We need the support that carries a robot's upright waist actuator on a pelvis leaning 30°, top forward. Datum: the waist axis at the actuator's rear shoulder.
- Actuator: ten M4 threads on a 108 mm circle, at least eight to be used; a rear cover 92 mm across hangs 10 mm below the shoulder.
- Pelvis: two parallel faces, 128 mm apart. The front one's lower edge is 11 mm forward and 113.5 mm down; the rear one's is 100 mm back and 49.5 mm down. Notches 70 mm wide.
- Front threads, M4: x = 0, ±10, ±20 at 6, 15, 37 and 46 mm up the face; 4 mm dowels at x = ±15, 26 up. Rear: x = ±16, ±24 at 6 and 26 up.
- A sensor shelf hangs on the front plane by five M3, 71 to 77 mm up.
- At the rear the support also holds the clip for the looms from the torso: one M4 thread, 16 mm to the robot's left and 16 mm up.

Load: 120 N m twist at peak, and 14 kg of torso, arms and what they hold. Indoors; 50 a year.

A level deck and two leaning legs are one strip with two bends, so I cut and bend 6 mm 5052-H32 plate. Milling it would turn a block of over 2.5 litres mostly into chips. 5052 takes the 9 mm inside radius better than 6061-T6 does.

The strip is 60 mm wide, to lie in the 70 mm notches, and widens to 130 mm round the actuator. A 92.3 mm opening passes the rear cover. Eight of the ten M4 screws are used; the front leg lies under the other two.

Bending scatters hole positions, so the holes are drilled afterwards. Two holes of 4.1 mm over the 4 mm dowels place the front leg and allow for the scatter in their distance. The rear leg stands 4 mm off the pelvis on purpose: that gap can be measured and packed, where a tight one would spring the bridge. Twenty M4 screws hold the front leg and eight the rear.

The part in FreeCAD (millimetres):

```python
"""Waist bridge. One bent plate: the deck under the waist actuator, the pelvis front piece, and a short rear leg. It is drilled after bending.
The origin is on the waist axis at the deck's underside, 6 mm below the actuator's rear shoulder; -y is forward."""

import math
import FreeCAD as App
import Part
from FreeCAD import Vector

ANKLE_Z, SHIN, THIGH = 48, 300, 250
KNEE_Z = ANKLE_Z + SHIN
HIP_Z = KNEE_Z + THIGH
HIP_TILT = 30
HIP_STEP = 71
LEG_OUT = 21  # from a leg's middle plane to its output faces
WAIST_Z = 830
CLEAR = {3: 3.4, 4: 4.5, 5: 5.5, 8: 9}
BIG_L = 38
OUT = 5
BIG_MOUNT_PCD = 108
BIG_MOUNT_N = 10
BIG_WINDOW_D = 92.3
NOTCH_Y = 64
BRIDGE_T, BRIDGE_W, BRIDGE_R, BRIDGE_BEND, BRIDGE_REAR_END = 6, 60, 65, 9, 0
BRIDGE_FRONT_SCREWS = [(x, z) for z in (6, 15, 37, 46) for x in (-20, -10, 0, 10, 20)]
BRIDGE_REAR_SCREWS = [(x, z) for z in (6, 26) for x in (-24, -16, 16, 24)]  # the looms pass between them
BRIDGE_GAP = 4
BRIDGE_DOWELS = [(-15, 26), (15, 26)]
BRIDGE_DOWEL_HOLE = 4.1
BRIDGE_SEAM_W, BRIDGE_SEAM_DEPTH, BRIDGE_SEAM_END = 0.8, 0.3, 80
ZIGZAG = [(-22, 71), (-11, 77), (0, 71), (11, 77), (22, 71)]
BRIDGE_CLIP = (-16, 16)


def polar(r, angle):
    return r * math.cos(math.radians(angle)), r * math.sin(math.radians(angle))


def bolt_circle(pcd, count, phase=0):
    return [polar(pcd / 2, phase + 360 * k / count) for k in range(count)]


def facing(origin, z, x):
    return App.Placement(origin, App.Rotation(x, z.cross(x), z, "ZXY"))


BIG_MOUNT = bolt_circle(BIG_MOUNT_PCD, BIG_MOUNT_N)
WAIST_MOUNT = [p for p in BIG_MOUNT if abs(p[0]) > BRIDGE_W / 2 or p[1] > 0]  # the bridge's front leg covers the other two
YAW_AXIS, ROLL_AXIS = Vector(0, *polar(1, 90 + HIP_TILT)), Vector(0, *polar(1, 180 + HIP_TILT))
YAW_OUTPUT = Vector(0, 0, HIP_Z) - ROLL_AXIS * (HIP_STEP + LEG_OUT) + YAW_AXIS * HIP_STEP
PELVIS = App.Placement(YAW_OUTPUT, App.Rotation(Vector(1, 0, 0), HIP_TILT))
BRIDGE_Z = WAIST_Z - OUT - BIG_L - BRIDGE_T  # underside of the bridge's deck


def on_pelvis(y, z):
    """A point of the pelvis' middle plane, seen from the underside of the bridge's deck."""
    p = PELVIS.multVec(Vector(0, y, z))
    return p.y, p.z - BRIDGE_Z


def bridge_corner(y):
    """Where the plane y of the pelvis meets the underside of the bridge's deck."""
    foot_y, foot_z = on_pelvis(y, 0)
    return foot_y + foot_z * math.tan(math.radians(HIP_TILT))


def holes(d, points=((0, 0),), face=App.Placement()):
    """Drills through the plate whose inner side is the given face, 1 mm longer at each end."""
    axis = face.Rotation.multVec(Vector(0, 0, 1))
    return [Part.makeCylinder(d / 2, BRIDGE_T + 2, face.multVec(Vector(x, y, -1)), axis) for x, y in points]


def outline(points, radii):
    """A polygon in the YZ plane with rounded corners; one radius for each."""
    points = [Vector(0, y, z) for y, z in points]
    corners = []
    for i, (p, r) in enumerate(zip(points, radii)):
        if not r:
            corners.append((p, None, p))
            continue
        back = (points[i - 1] - p).normalize()
        ahead = (points[(i + 1) % len(points)] - p).normalize()
        half = back.getAngle(ahead) / 2
        tangent = r / math.tan(half)
        middle = p + (back + ahead).normalize() * (r / math.sin(half) - r)
        corners.append((p + back * tangent, middle, p + ahead * tangent))
    edges = []
    for i, (start, middle, end) in enumerate(corners):
        if middle is not None:
            edges.append(Part.Arc(start, middle, end).toShape())
        edges.append(Part.LineSegment(end, corners[(i + 1) % len(corners)][0]).toShape())
    return Part.Face(Part.Wire(edges))


def extrude_both(face, amount):
    return face.translated(Vector(-amount, 0, 0)).extrude(Vector(2 * amount, 0, 0))


BRIDGE_REAR_Y = NOTCH_Y + BRIDGE_GAP
PELVIS_FRONT = facing(Vector(0, -NOTCH_Y, 0), Vector(0, -1, 0), Vector(1, 0, 0))
BRIDGE_REAR = facing(Vector(0, BRIDGE_REAR_Y, 0), Vector(0, 1, 0), Vector(-1, 0, 0))


def bridge_skin(y, thickness):
    """The corner between the deck and a leg whose inner face is the plane y of the pelvis, so far out from the inside."""
    return bridge_corner(y + math.copysign(thickness, y)) - thickness * math.tan(math.radians(HIP_TILT)), thickness


side = [on_pelvis(-NOTCH_Y, 0), bridge_skin(-NOTCH_Y, 0), bridge_skin(BRIDGE_REAR_Y, 0), on_pelvis(BRIDGE_REAR_Y, BRIDGE_REAR_END), on_pelvis(BRIDGE_REAR_Y + BRIDGE_T, BRIDGE_REAR_END),
        bridge_skin(BRIDGE_REAR_Y, BRIDGE_T), bridge_skin(-NOTCH_Y, BRIDGE_T), on_pelvis(-NOTCH_Y - BRIDGE_T, 0)]
inner, outer = BRIDGE_BEND, BRIDGE_BEND + BRIDGE_T
deep, proud = [[on_pelvis(-NOTCH_Y - t, BRIDGE_SEAM_END), bridge_skin(-NOTCH_Y, t), (1 - BIG_WINDOW_D / 2, t)] for t in (BRIDGE_T - BRIDGE_SEAM_DEPTH, BRIDGE_T + 1)]
pelvis = App.Placement(Vector(0, 0, -BRIDGE_Z), App.Rotation()) * PELVIS

bridge = extrude_both(outline(side, [0, inner, inner, 0, 0, outer, outer, 0]), BRIDGE_W / 2)

# the deck's round flanks
flanks = []
half_chord = math.sqrt(BRIDGE_R**2 - BRIDGE_W**2 / 4)
for s in (-1, 1):
    start, end = Vector(s * BRIDGE_W / 2, -half_chord, 0), Vector(s * BRIDGE_W / 2, half_chord, 0)
    arc = Part.Arc(start, Vector(s * BRIDGE_R, 0, 0), end).toShape()
    chord = Part.LineSegment(end, start).toShape()
    flanks.append(Part.Face(Part.Wire([arc, chord])).extrude(Vector(0, 0, BRIDGE_T)))
bridge = bridge.multiFuse(flanks).removeSplitter()

seam = extrude_both(outline(deep + proud[::-1], [0, outer - BRIDGE_SEAM_DEPTH, 0, 0, 0, 0]), BRIDGE_SEAM_W / 2)
bridge = bridge.cut(seam)

drills = holes(BIG_WINDOW_D)
drills += holes(CLEAR[4], WAIST_MOUNT)
drills += holes(CLEAR[4], BRIDGE_FRONT_SCREWS, pelvis * PELVIS_FRONT)
drills += holes(BRIDGE_DOWEL_HOLE, BRIDGE_DOWELS, pelvis * PELVIS_FRONT)
drills += holes(CLEAR[3], ZIGZAG, pelvis * PELVIS_FRONT)
drills += holes(CLEAR[4], BRIDGE_REAR_SCREWS, pelvis * BRIDGE_REAR)
drills += holes(4, [BRIDGE_CLIP], pelvis * BRIDGE_REAR)
bridge = bridge.cut(drills).removeSplitter()

result = bridge
Part.show(result)
```
